- Carries a motor above an actuator's body and encloses their belt.
- Datum: the body's rear face, on the screw's axis; distances run rearward and up.
- Body: four M3 threads on a 25.5 mm square; a 25.98 mm pilot projects 4.5 mm, and a 21 mm threaded ring inside it 5 mm. A switch groove runs along each side, 8.1 mm down.
- Motor: axis 33 mm up, face at 4 mm, pilot 22 × 2 mm, four M2.5 threads on a 23 mm square. It must move 1 mm down and 0.4 mm up.
- Its 11 mm pulley enters from the front.
- Tail-bearing support: seat at 7.8 mm, spigot 16.98 × 2 mm, two M2.5 screws at ±7.1 mm, 13.3 mm down. Its foot is 18.6 mm wide and reaches from 6.5 mm up to 15.5 mm down.
- Rear plate: joint at 16.5 mm, four M3 screws at ±14.3 mm, heights 0 and 33 mm.
- Motor cover: rim at 6.5 mm, two side barbs 15.15 mm from the motor's axis.
- Cable grommet: claw 9.4 × 1.5 mm, 46.45 mm up; it is let down in front of the cover's rim, then pushed back to reach 1.1 mm behind it.
- At most 40 mm wide and 18 mm below the axis.
- Loads: 25 N belt pull; 100 N from the rear plate.
- 4,000 a year.

A thin-walled box with many seats, wanted 4,000 times a year, is die-cast in aluminium. Only working faces, bores, slots and grooves are milled, then the outside is painted.

The box is 35 × 67.5 mm, with walls 1.3 mm thick at the open rear. Draft is 1.5° outside and 3° inside. The front is stepped: the lower block is 8 mm deep at the body, while the motor's pad leaves 4 mm, so the motor sits further back.

The 26 mm pocket fits the body's pilot, and the 17 mm bore behind it takes the support's spigot. They are cut in line, which keeps the tail bearing true to the screw.

Slots 2.8 mm wide and a lengthened pilot recess give the motor its 1.4 mm of travel. A 14 mm opening passes the pulley. Grooves 0.8 mm deep in the pad's sides catch the cover's barbs. Bosses for the rear plate's screws join the side walls, so they need no separate ribs.

The part in CadQuery (millimetres):

```python
"""Belt housing.

z = 0 is its joint face with the rear plate, 16.5 mm behind the body's rear face; z points rearward, and y up from the screw's axis.
Names that end in _X are stations from the body's front face, 168 mm ahead of its rear face.
"""

import math
import cadquery as cq

AXIS_H, CENTRES = 18, 33
PITCH = {2.5: 0.45, 3: 0.5, 4: 0.7, 5: 0.8}  # ISO metric coarse
LEAD_IN = 0.3
DRILL_POINT = 118
BODY_L = 168
HOLE_SQUARE = 25.5
SWITCH_V = -8.1
BOLT = 3
BOLT_CLEAR = 3.4
PILOT_D = 26
SUPPORT_BOLT = 2.5
SUPPORT_BOLT_U = 7.1
SUPPORT_BOLT_V = -13.3
SUPPORT_TAP = 4.7
SUPPORT_R = 2.2
SUPPORT_TOP = 6.5
SUPPORT_PILOT_D = 17
SUPPORT_ROOM = 0.2
CASE_W, CASE_H, CASE_LIFT, CASE_R = 35, 67.5, 0.5, 2.8
CASE_V = CASE_LIFT + CASE_H / 2 - AXIS_H
MOTOR_FACE_X = 172
COVER_SEAT_X = 174.5
FLOOR_X = 176
JOINT_X = 184.5
OUT_DRAFT, IN_DRAFT, RIM, CAST_R = 1.5, 3, 1.3, 0.8
BLOCK_TOP = 16
PAD_W, PAD_TOP, PAD_BOTTOM, PAD_R, PAD_LEAD_IN = 31.3, 15.35, 14.8, 1.5, 0.5
CATCH_DEPTH, CATCH_W, CATCH_L, CATCH_R = 0.8, 1.5, 14, 5
CLAW_NOTCH_W, CLAW_NOTCH_V, CLAW_HOLE_W, CLAW_HOLE_H, CLAW_V = 12, 12.2, 10, 1.8, 13.45
POCKET_DEPTH, PULLEY_WAY = 5.5, 14
SLOT_W, SPOT_D, SPOT_DEPTH = 2.8, 5.8, 0.2
SLOT_UP, SLOT_DOWN = 0.4, 1  # on its loose bolts the motor drops for the belt to go on, and is pulled up to tension it
PLATE_BOLT_U, BOSS_R, PLATE_TAP = 14.3, 2.7, 6.5
GROOVE_END_U, GROOVE_END_L, GROOVE_END_R, SCALLOP_U = 16.6, 4.6, 1.5, 9
MOTOR_PILOT_D = 22
MOTOR_PILOT_L = 2
MOTOR_SQUARE = 23
COVER_NOSE_R = 2


def tan(degrees):
    return math.tan(math.radians(degrees))


def square(side, v=0):
    return [(su * side / 2, v + sv * side / 2) for su in (-1, 1) for sv in (-1, 1)]


PLATE_BOLTS = [(side * PLATE_BOLT_U, v) for v in (0, CENTRES) for side in (-1, 1)]
SUPPORT_BOLTS = [(side * SUPPORT_BOLT_U, SUPPORT_BOLT_V) for side in (-1, 1)]


def plane_at(z, v=0):
    return cq.Workplane("XY", origin=(0, v, z))


def rounded(w, h, r):
    return cq.Sketch().rect(w, h).vertices().fillet(r)


def turned(outline):
    """The solid revolved about z, from (diameter, z) corners."""
    return cq.Workplane("XZ").polyline([(d / 2, z) for d, z in outline]).close().revolve(360, (0, 0, 0), (0, 1, 0))


def drill_depth(d, depth):
    """How deep the full diameter of the tap drill goes under a thread of that depth."""
    return depth + 3 * PITCH[d]


def tapped_hole(d, depth):
    """A tapped hole from z = 0 downward, with the drill and its point under it."""
    drill, drilled = d - PITCH[d], drill_depth(d, depth)
    return turned([(0, 0), (d, 0), (d, -depth), (drill, -depth), (drill, -drilled), (0, -drilled - drill / 2 / tan(DRILL_POINT / 2))])


SUPPORT_HALF = SUPPORT_BOLT_U + SUPPORT_R
SUPPORT_BOTTOM = SUPPORT_BOLT_V - SUPPORT_R


def from_joint(x):
    return x - JOINT_X


def case_outline(inset=0):
    return rounded(CASE_W - 2 * inset, CASE_H - 2 * inset, CASE_R - inset / 2)


def belt_room(depth):
    """What the die's core leaves empty, from the joint face to depth; each boss is tied to the side wall."""
    bosses = (
        plane_at(0)
        .pushPoints([(u + math.copysign(BOSS_R, u), v) for u, v in PLATE_BOLTS])
        .slot2D(4 * BOSS_R, 2 * BOSS_R)
        .extrude(depth, taper=-IN_DRAFT)
    )
    room = plane_at(0, CASE_V).placeSketch(case_outline(RIM)).extrude(depth, taper=IN_DRAFT).cut(bosses)
    return room.faces("<Z").edges().fillet(CAST_R)


def groove_end():
    tip = GROOVE_END_R - GROOVE_END_L * tan(IN_DRAFT)
    pin = plane_at(-1).circle(GROOVE_END_R + tan(IN_DRAFT)).extrude(GROOVE_END_L + 1, taper=IN_DRAFT)
    return pin.faces(">Z").edges().fillet(tip - 0.1)


CATCH_U = PAD_W / 2 - CATCH_DEPTH + CATCH_R
SLOT_V, SLOT_TRAVEL = CENTRES + (SLOT_UP - SLOT_DOWN) / 2, SLOT_UP + SLOT_DOWN
MOTOR_RECESS_D, MOTOR_RECESS_DEPTH = MOTOR_PILOT_D + 0.1, MOTOR_PILOT_L + 0.3

front, seat, floor, motor = (from_joint(x) for x in (BODY_L, COVER_SEAT_X, FLOOR_X, MOTOR_FACE_X))

# The housing as it leaves the die
housing = plane_at(0, CASE_V).placeSketch(case_outline()).extrude(front, taper=OUT_DRAFT)
step = (seat - front) * tan(IN_DRAFT)
housing = housing.cut(  # the motor cover lies over the lower block
    cq.Workplane("YZ")
    .polyline([(BLOCK_TOP + step, seat), (BLOCK_TOP, front), (CASE_H, front), (CASE_H, seat)])
    .close()
    .extrude(CASE_W, both=True)
)
housing = housing.edges().filter(lambda e: abs(e.Center().y - BLOCK_TOP - step / 2) < 0.05).fillet(COVER_NOSE_R)
pad = (
    plane_at(seat, CENTRES + (PAD_TOP - PAD_BOTTOM) / 2)
    .placeSketch(rounded(PAD_W, PAD_TOP + PAD_BOTTOM, PAD_R))
    .extrude(motor - seat, taper=OUT_DRAFT)
    .faces("<Z").edges().chamfer(PAD_LEAD_IN)  # leads the cover on
)
housing = housing.union(pad).cut(belt_room(floor))

# Cored from the front: the way for the pulley and the bolt holes
housing = housing.cut(
    plane_at(floor, CENTRES).circle(PULLEY_WAY / 2).extrude(motor + MOTOR_RECESS_DEPTH - floor - 1, taper=-IN_DRAFT)
)
housing = housing.cut(
    plane_at(floor + CAST_R)
    .pushPoints(square(HOLE_SQUARE))
    .circle(BOLT_CLEAR / 2 - 0.05)
    .extrude(front - floor - CAST_R, taper=-IN_DRAFT)
)

# A notch in the pad lets the grommet's claw down to its hole
housing = housing.cut(
    plane_at(seat, CENTRES + CLAW_NOTCH_V + CLAW_NOTCH_W / 2)
    .placeSketch(rounded(CLAW_NOTCH_W, CLAW_NOTCH_W, CAST_R))
    .extrude(motor - seat, taper=-IN_DRAFT)
)
housing = housing.cut(
    plane_at(floor, CENTRES + CLAW_V)
    .placeSketch(rounded(CLAW_HOLE_W, CLAW_HOLE_H, LEAD_IN))
    .extrude(seat - floor, taper=-IN_DRAFT)
)

# The switch grooves run out in the block, and its underside has two scallops
for side in (-1, 1):
    for u, v in ((GROOVE_END_U, SWITCH_V), (SCALLOP_U, CASE_LIFT - AXIS_H)):
        housing = housing.cut(groove_end().translate((side * u, v, front)))

# Milled and drilled
housing = housing.cut(
    turned([(0, front), (PILOT_D + 2 * LEAD_IN, front), (PILOT_D, front + LEAD_IN), (PILOT_D, front + POCKET_DEPTH), (0, front + POCKET_DEPTH)])
)
housing = housing.cut(plane_at(0).circle(SUPPORT_PILOT_D / 2).extrude(front))
housing = housing.cut(
    plane_at(motor, SLOT_V).slot2D(SLOT_TRAVEL + MOTOR_RECESS_D, MOTOR_RECESS_D, 90).extrude(MOTOR_RECESS_DEPTH)
)
housing = housing.cut(
    plane_at(motor)
    .pushPoints(square(MOTOR_SQUARE, SLOT_V))
    .slot2D(SLOT_TRAVEL + SLOT_W, SLOT_W, 90)
    .extrude(floor - motor + CAST_R)
)
housing = housing.cut(  # grooves for the cover's barbs
    plane_at(seat)
    .pushPoints([(-CATCH_U, CENTRES), (CATCH_U, CENTRES)])
    .slot2D(CATCH_L + 2 * CATCH_R, 2 * CATCH_R, 90)
    .extrude(-CATCH_W)
)

# seats for the bolts' heads and the bearing support
housing = housing.cut(
    plane_at(floor - SPOT_DEPTH).pushPoints(square(HOLE_SQUARE)).circle(SPOT_D / 2).extrude(-floor)
)
housing = housing.cut(
    plane_at(floor - SPOT_DEPTH, (SUPPORT_TOP + SUPPORT_BOTTOM) / 2)
    .placeSketch(rounded(2 * (SUPPORT_HALF + SUPPORT_ROOM), SUPPORT_TOP - SUPPORT_BOTTOM + 2 * SUPPORT_ROOM, SUPPORT_R + SUPPORT_ROOM))
    .extrude(-floor)
)
for u, v in SUPPORT_BOLTS:
    housing = housing.cut(tapped_hole(SUPPORT_BOLT, SUPPORT_TAP).translate((u, v, floor - SPOT_DEPTH)))
for u, v in PLATE_BOLTS:
    housing = housing.cut(tapped_hole(BOLT, PLATE_TAP).translate((u, v, 0)))

result = housing
```
